A servo motor turns a robot's forearm through one pair of spur gears and, after them, a strain wave reducer of ratio 50; this is the driving gear.

Measured from the motor's mounting face:
- Shaft 14 mm in diameter and 30 long, with a 5 mm key from 12 to 28 mm that stands 2 mm proud.
- Mating gear: 40 teeth, module 1.25, 20°, teeth thinned by 0.08 mm, lying from 23 to 37 mm, centre distance 45 mm.
- The motor goes in with the gear already on it, through a 44 mm hole that ends 12 mm in. Behind that the room is 50 mm across and ends at 43 mm.
- Peak torque 3.8 N m, up to 4,690 rpm, both directions.
- It runs in semi-fluid grease and must not creep along the shaft.
- 300 pieces a year.

The centre distance fixes the tooth count: 2 × 45 / 1.25 − 40 = 32. The tips then measure 42.5 mm and pass the 44 mm hole.

Peak torque puts 3.8 / 0.020 = 190 N on the teeth, or roughly 30 MPa at the root, so wear governs rather than strength. The blank is turned from 16MnCr5, hobbed, and case-hardened. The teeth are 16 mm wide and overlap the 14 mm gear by 1 mm at each end, which allows for axial error. They are thinned by 0.08 mm for running play.

The gear lies near the shaft's tip, so a 28 mm hub reaches back toward the motor. Overall length is 27 mm, of which 19 sit on the shaft. A keyway carries the torque, and an M4 set screw through the hub bears on the key and stops creep.

CAD program (FreeCAD, mm):

```python
"""The driving gear. z = 0 is its toothed end, 38 mm from the motor's mounting face; z points back toward the motor."""

import math
import FreeCAD as App
import Part
from FreeCAD import Vector

X = Vector(1, 0, 0)
Z = Vector(0, 0, 1)
LEAD = 0.5
M60_SHAFT, M60_KEY = 14, 5
MODULE = 1.25
PINION_Z = 32
BACKLASH = 0.08
PINION_W = 16
PINION_HUB = 28
PINION_L = 27


def polar(r, angle):
    return r * math.cos(math.radians(angle)), r * math.sin(math.radians(angle))


def involute(teeth, module, backlash):
    """Radius and half angle of a tooth's flank, from root to tip."""
    pitch, inv = teeth * module / 2, lambda a: math.tan(a) - a
    base = pitch * math.cos(math.radians(20))
    half = (math.pi * module / 2 - backlash) / (2 * pitch) + inv(math.radians(20))
    return [(r, half - inv(math.acos(min(base / r, 1)))) for r in (pitch + module * k for k in (-1.25, -0.7, -0.1, 0.45, 1))]


def spline(points):
    curve = Part.BSplineCurve()
    curve.interpolate(points)
    return curve.toShape()


def toothed(teeth, flank):
    """A gear's section, with a tooth on +x."""
    edges = []
    for k in range(teeth):
        up, down, following = ([Vector(*polar(r, 360 * n / teeth + way * math.degrees(a)), 0) for r, a in flank] for n, way in ((k, -1), (k, 1), (k + 1, -1)))
        edges += [spline(up), Part.makeLine(up[-1], down[-1]), spline(down[::-1]), Part.makeLine(down[0], following[0])]
    return Part.Face(Part.Wire(edges))


PINION_KEY = (M60_KEY, M60_SHAFT / 2 + 2.3)
PINION_TAP = 4


def keyway(key, length):
    return Part.makeBox(key[1], key[0], length + 2, Vector(0, -key[0] / 2, -1))


pinion = toothed(PINION_Z, involute(PINION_Z, MODULE, BACKLASH)).extrude(Z * PINION_W)

# hub, with a chamfer at its free end
r = PINION_HUB / 2
hub = Part.makeCylinder(r, PINION_L - LEAD - 1, Z * 1)
hub = hub.fuse(Part.makeCone(r, r - LEAD, LEAD, Z * (PINION_L - LEAD)))
pinion = pinion.fuse(hub).removeSplitter()

# bore, with a lead at the hub's end
r = M60_SHAFT / 2
pinion = pinion.cut(Part.makeCylinder(r, PINION_L + 2, Z * -1))
pinion = pinion.cut(Part.makeCone(r, r + LEAD + 1, LEAD + 1, Z * (PINION_L - LEAD)))

# tapped hole for the set screw, through to the keyway
depth = PINION_HUB / 2 - PINION_KEY[1] + 0.5
pinion = pinion.cut(Part.makeCylinder(PINION_TAP / 2, depth + 0.5, Vector(PINION_HUB / 2 - depth, 0, (PINION_W + PINION_L) / 2), X))

pinion = pinion.cut(keyway(PINION_KEY, PINION_L))

result = pinion.removeSplitter()
Part.show(result)
```
